A viewing window in a machine's hood has to be held from behind, along its top and bottom edges. This piece does one edge; both are alike, so we need 300 a year.

The pane is 4 mm polycarbonate, 808 mm wide, behind a 760 mm wide opening in the 2 mm steel skin. Take the middle of the overlap as datum, x across. The opening's edge is 12 mm to one side and the pane's edge 12 mm to the other. Four M4 studs stand on the skin at x = -360, -120, 120 and 360. They pass through 6 mm holes in the pane and end 13 mm behind the skin's inner face; lock nuts 5 mm high go on them.

The pane weighs 1.7 kg and grows and shrinks with temperature. The piece must not show in the opening. Indoors.

Nuts straight on polycarbonate would press on small rings round oversized holes. A steel strip spreads their load along the edge, and the pane can still slide under it as it grows.

I cut it by laser from 2 mm DC01 and zinc plate it against rust. There are no bends.

The overlap is 24 mm wide, and I make the strip 20, so it stays 2 mm back from both the opening and the pane's edge. It is 784 mm long: 12 mm past the opening at each end and 12 mm short of the pane's end. Corners have a 3 mm radius.

The four holes are 4.5 mm, close on the studs, because strip and skin are both steel and grow together. The stack of pane, strip and nut is 4 + 2 + 5 = 11 mm, so 2 mm of stud still stands out of each nut.

CAD program (CadQuery, mm):

```python
"""Window strip."""

import cadquery as cq

SHEET = 2
WINDOW_W = 760
WINDOW_LAP = 24
CLEARANCE = {3: 3.4, 4: 4.5, 5: 5.5, 6: 6.6, 8: 9}


def make_window_strip():
    return (
        cq.Workplane("XY")
        .box(WINDOW_W + WINDOW_LAP, WINDOW_LAP - 4, SHEET, centered=(True, True, False))
        .edges("|Z")
        .fillet(3)
        .faces(">Z")
        .workplane(origin=(0, 0, SHEET))
        .rarray(240, 1, 4, 1)
        .hole(CLEARANCE[4])
    )


result = make_window_strip()
```
